This hollow spindle carries a 400 mm machine-tool faceplate. Depths run from the face under the plate.

- Load: 17.7 kN at 125 mm radius; 785 N m.
- Bore: 120 mm clear.
- Faceplate: recess Ø280 × 6; eight M10 on Ø250. A Ø149.98 sleeve, foot 4 mm deep, centres it; eight M4 on Ø135.
- Fixed retainer: top 13 mm deep; lip seal Ø220 at 13 to 25 mm.
- Crossed roller bearing, bore 200, at 28 to 53 mm. The wheel hub must clamp its inner ring.
- Hub: bore 144, at 53 to 139 mm; six M10 and two Ø10 dowels on Ø168.
- Ball bearing, bore 140, at 148 to 166 mm; lip seal Ø140 to 178 mm, pushed on from the rear.
- Oil inside, coolant near the nose.
- Our lathe cannot rough tough steel near 300 mm.
- 60 a year.

Running truth matters more than strength here. At the Ø200 seat the load bends the spindle by 2,210 N m, which gives only 3.2 MPa. I choose 42CrMo4 for durable threads. The seal lands do not decide it, as C45 and 42CrMo4 both pass 50 HRC when induction-hardened. Tempered bar has only about 30 HRC, though, and a lip seal needs at least 45. Both seal lands, Ø220 and Ø140, must therefore be induction-hardened to at least 45 HRC after turning, before they are ground.

The mill roughs the steps from hollow bar, and the lathe then turns all seats in one chucking. Bearing seats, seal lands, shoulder, face and sleeve recess are ground in one holding, so the faceplate runs true to the bearings.

The flange is 12 mm thick and clears the retainer by 1 mm. At Ø279.9 it is loose in the faceplate. The 4 mm deep Ø150 recess does the centring, through the sleeve.

The main seat is 24.5 mm long for a 25 mm ring, so the hub clamps the ring before it meets the spindle. The rear end tapers by 3.5 mm over 7 mm, to lead the seal on without cutting its lip.

The model, in FreeCAD:

```python
"""Rotary spindle.

Its axis is z, with the faceplate up. The face under the plate, from which the brief counts depths, lies at z = 91, and the rear end at z = -95.
"""

import FreeCAD as App
import Part
from FreeCAD import Vector
from math import cos, radians, sin

AXIS_Z = 430  # top of the faceplate; this, FACE_Z, WHEEL_Z and SLEEVE_Z are heights in the whole machine, and the spindle is drawn from WHEEL_Z
THROUGH_BORE = 120
FIT = 0.04  # comes off a spigot
SLIP = 0.1  # comes off the flange, which lies loose in the faceplate's recess; the sleeve does the centring
DOWEL_LENGTH = 30
FACE_THICK = 42
FACE_SCREW_CIRCLE = 250
SLOTS = 8
SLEEVE_D, SLEEVE_LENGTH, SLEEVE_CIRCLE = 150, 40, 135  # it stands in the spindle and centres the faceplate, all three ground
WHEEL_Z = 303
MAIN_BEARING, REAR_BEARING = (200, 260, 25), (140, 175, 18)
NOSE_SEAL = (220, 250, 12)
REAR_SEAL = (140, 160, 12)
HUB_FRONT = 38
HUB_BORE = 144
HUB_CIRCLE = 168
RETAINER_THICK = 15
NIP = 0.5  # both seats of the main bearing are so much shorter than its rings, so that retainer and hub clamp the rings and nothing else
CYLINDER_END = -87
REAR_BEARING_Z = CYLINDER_END + REAR_SEAL[2]
SPINDLE_RAMP = (3.5, 7)  # radial and axial, the lead-in of DIN 3760 for the rear seal; it lies clear of both lips
SPINDLE_END = CYLINDER_END - 1 - SPINDLE_RAMP[1]
ROTARY_FLANGE_D = 280
FACE_SPIGOT = 6
CHAMFER = 0.8
DOWN = Vector(0, 0, -1)
UP = Vector(0, 0, 1)
PITCH = {4: 0.7, 10: 1.5}


def circle_of(d, angles, z):
    return [Vector(d / 2 * cos(radians(a)), d / 2 * sin(radians(a)), z) for a in angles]


def line(start, steps, inner=False):
    """Radius and z along the outside or the bore, with every outward edge chamfered."""
    sign = -1 if inner else 1
    points, z = [], start
    for k, (d, end) in enumerate(steps):
        drops = [sign * (d - steps[n][0]) / 2 if 0 <= n < len(steps) else 9 for n in (k - 1, k + 1)]
        first, last = [min(CHAMFER, drop) if drop > 0.2 else 0 for drop in drops]
        if first:
            points.append((d / 2 - sign * first, z))
        points += [(d / 2, z + first), (d / 2, end - last)]
        if last:
            points.append((d / 2 - sign * last, end))
        z = end
    return points


def drill(at, way, *steps, above=0.3):
    """Cutters for like holes: their mouths, the way into the metal, and (diameter, depth) of each step."""
    return [Part.makeCylinder(d / 2, depth + above, p - way * above, way) for p in at for d, depth in steps]


def tapped(size, at, way, thread):
    pitch = PITCH[size]
    return drill(at, way, (size, thread), (round((size - pitch) * 10 + 0.01) / 10, thread + round(3 * pitch)))


FACE_Z = AXIS_Z - FACE_THICK
SLOT_ANGLES = [360 / SLOTS * k for k in range(SLOTS)]
BETWEEN_SLOTS = [a + 180 / SLOTS for a in SLOT_ANGLES]
SLEEVE_Z = AXIS_Z - SLEEVE_LENGTH
SPINDLE_STEPS = [(REAR_BEARING[0], REAR_BEARING_Z + REAR_BEARING[2]), (HUB_BORE - FIT, HUB_FRONT + NIP)]
ROTARY_NOSE = HUB_FRONT + MAIN_BEARING[2]
ROTARY_FLANGE_Z = ROTARY_NOSE + RETAINER_THICK + 1
ROTARY_SPINDLE_FACE = FACE_Z + FACE_SPIGOT - WHEEL_Z

outside = line(SPINDLE_END, [*SPINDLE_STEPS, (MAIN_BEARING[0], ROTARY_NOSE), (NOSE_SEAL[0], ROTARY_FLANGE_Z), (ROTARY_FLANGE_D - SLIP, ROTARY_SPINDLE_FACE)])
outside[:2] = [(REAR_BEARING[0] / 2 - SPINDLE_RAMP[0], SPINDLE_END), (REAR_BEARING[0] / 2, SPINDLE_END + SPINDLE_RAMP[1])]
inside = line(SPINDLE_END, [(THROUGH_BORE, SLEEVE_Z - WHEEL_Z), (SLEEVE_D, ROTARY_SPINDLE_FACE)], inner=True)

points = [Vector(r, 0, z) for r, z in outside + inside[::-1]]
section = Part.Face(Part.makePolygon(points + points[:1]))
spindle = section.revolve(Vector(0, 0, 0), UP, 360)

# faceplate screws, tapped right through the flange
holes = drill(circle_of(FACE_SCREW_CIRCLE, BETWEEN_SLOTS, ROTARY_SPINDLE_FACE), DOWN, (10, ROTARY_SPINDLE_FACE - ROTARY_FLANGE_Z + 0.5))
# sleeve screws
holes += tapped(4, circle_of(SLEEVE_CIRCLE, SLOT_ANGLES, SLEEVE_Z - WHEEL_Z), DOWN, 10)
# hub screws
holes += tapped(10, circle_of(HUB_CIRCLE, range(15, 360, 60), HUB_FRONT + NIP), UP, 18)
# dowels
holes += drill(circle_of(HUB_CIRCLE, (45, 225), HUB_FRONT + NIP), UP, (10, DOWEL_LENGTH / 2 + 2))

result = spindle.cut(holes)
Part.show(result)
```
